A charging socket sits behind an opening in the side wall of a driverless stacker, and something has to hold it there. Measure from the wall's inner face and from the socket's underside.
- The socket is 55 wide and 26 high, and reaches 76 mm inward from the wall.
- Two M6 screws come down through it, 51 mm from the wall and 14 mm either side of its middle. They stand 9 mm out of its underside.
- The opening is 64 wide and starts level with the underside.
- The body's floor lies 33 mm below the underside.
- Someone pushing the charger in may lean on the socket with 300 N.
- The wall is 8 mm structural steel, painted after welding. Quantity: 150 a year.

A flat shelf is the simplest support: one laser-cut plate, 70 x 76 x 8 mm in S355, with its edge welded to the wall just under the opening. It supports the socket over its whole length behind the wall and is a little wider than the opening.

If someone leans on the far end, the weld edge takes 300 N x 76 mm = 22.8 N m. The section is 70 x 8² / 6 = 747 mm³, so the stress is about 31 MPa. The socket lies over the seam, though, where a raised bead on a square edge would tilt it. The top of that edge therefore has a bevel 5 mm deep, which is filled from above and ground flush; 5 mm of weld has 70 x 5² / 6 = 292 mm³ and takes the same load at about 78 MPa, which S355 carries easily. The thickness is set by the screws instead: 8 mm gives M6 more than one diameter of thread, so no nuts have to be held in the 25 mm that remains above the floor. The screw tips stand out by about 1 mm below.

The model, in build123d:

```python
"""Plug bracket. The origin is on its top face, under the socket's middle and 36 mm inward from the wall's inner face; the wall is toward -y."""

from build123d import *

CUT = Mode.SUBTRACT
WAY = {"+x": (1, 0, 0), "-x": (-1, 0, 0), "+y": (0, 1, 0), "-y": (0, -1, 0), "+z": (0, 0, 1), "-z": (0, 0, -1)}
BODY_HALF = 455
SHELL_T = 8
INNER_HALF = BODY_HALF - SHELL_T
PLUG_SIZE = (55, 80, 26)
PLUG_Y = -BODY_HALF + 4 + PLUG_SIZE[1] / 2
PLUG_HOLES = [(dx, 15) for dx in (-14, 14)]


def at(x, y, z, way="+z"):
    """A place whose own z points the given way."""
    return Plane((x, y, z), x_dir=(0, 1, 0) if way[1] == "x" else (1, 0, 0), z_dir=WAY[way]).location


def point(axis, along, place):
    """The point at a place, given in the two other coordinates, along an axis."""
    k = "xyz".index(axis)
    return (*place[:k], along, *place[k:])


def about(middle, size):
    return middle - size / 2, middle + size / 2


def block(xs, ys, zs, mode=Mode.ADD):
    with Locations(tuple(min(span) for span in (xs, ys, zs))):
        Box(*(abs(b - a) for a, b in (xs, ys, zs)), align=Align.MIN, mode=mode)


def rounds(d, axis, span, places=((0, 0),), mode=Mode.ADD):
    with Locations(*(at(*point(axis, sum(span) / 2, place), "+" + axis) for place in places)):
        Cylinder(d / 2, abs(span[1] - span[0]), mode=mode)


def holes(d, axis, span, places=((0, 0),)):
    rounds(d, axis, span, places, CUT)


with BuildPart() as part:
    block(about(0, 70), (-INNER_HALF - PLUG_Y, PLUG_SIZE[1] / 2), (-SHELL_T, 0))
    chamfer(part.edges().group_by(Axis.Y)[0].sort_by(Axis.Z)[-1], 5)  # the weld fills it and is ground flush, since the socket lies over it
    holes(6, "z", (-SHELL_T, 0), PLUG_HOLES)

result = part.part
```
